A charging lead, 14 mm across, must withstand a 200 N pull at both ends without loading its cores. In the wall housing, two of these parts close on it face to face. In the connector's handle, one presses it into a half-round bed with a ridge of 12.4 mm bore.

Take the lead's axis as datum. Fixing posts stand 14 mm to each side of it, 7.5 mm across, with holes for 3.5 mm thread-forming screws. In the housing the posts end 3.5 mm short of the axis, so that the lower part's ears fill the gap. In the handle the posts end level with the axis, and the part must fit a half-round room of 19.5 mm radius, screw heads included. It sees damp and −25 to +50 °C. Three go in each charger, so 90,000 are needed a year.

Both places can share one shape if its ears lie level with the lead's axis: two then meet face to face, and one sits straight on the handle's posts. One mould makes all 90,000.

It is an arch of flame-retardant PA6, which stays tough under a tightened screw. The arch is 3 mm thick and the ears 3.5 mm. The whole is 37 mm long and 9 mm wide, inside the handle's room.

Friction on a smooth jacket would be uncertain, so a ridge 3 mm wide runs round the arch with a 12.4 mm bore and takes 1.6 mm off the lead's diameter. Beside it the arch presses by only 0.3 mm. The screw holes are 3.9 mm, clear of the thread. The sides lean 1° to leave the mould, whose core forms the arch.

The part in OpenSCAD (millimetres):

```openscad
// Cord grip.

$fn = 96;

GRIP_PITCH = 28;
GRIP_W = 9;
GRIP_EAR = 3.5;
LEAD_D = 14;
LEAD_BITE = 0.8;

eps = 0.01;
d = LEAD_D;
r = d / 2 - 0.3;

// A round hole along Z, d across at its tip and wider toward its root, which lies above.
module post_hole(d, root, tip, draft) {
    length = root - tip;
    translate([0, 0, tip - eps])
        cylinder(h = length + 2 * eps,
                 r1 = d / 2 - eps * tan(draft),
                 r2 = d / 2 + (length + eps) * tan(draft));
}

module bush(d, bore, z0, z1) {
    translate([0, 0, z0])
        linear_extrude(z1 - z0)
            difference() {
                circle(d = d);
                circle(d = bore);
            }
}

// A slot that narrows upward by taper degrees.
module tapered_slot(pitch, width, height, taper) {
    hull()
        for (side = [-1, 1])
            translate([side * pitch / 2, 0, 0])
                cylinder(h = height, r1 = width / 2, r2 = width / 2 - height * tan(taper));
}

module grip_profile() {
    difference() {
        union() {
            square([GRIP_PITCH + 2 * GRIP_W, 2 * GRIP_EAR], center = true);
            circle(r + 3);
        }
        circle(r);
    }
}

difference() {
    intersection() {
        rotate([90, 0, 0])
            union() {
                linear_extrude(2 * GRIP_W, center = true)
                    grip_profile();
                bush(d, d - 2 * LEAD_BITE, -1.5, 1.5);  // ridge that bites the jacket
            }
        tapered_slot(GRIP_PITCH, GRIP_W, LEAD_D, 1);
    }
    for (side = [-1, 1])
        translate([side * GRIP_PITCH / 2, 0, 0])
            post_hole(3.9, GRIP_EAR, 0, 1);
}
```
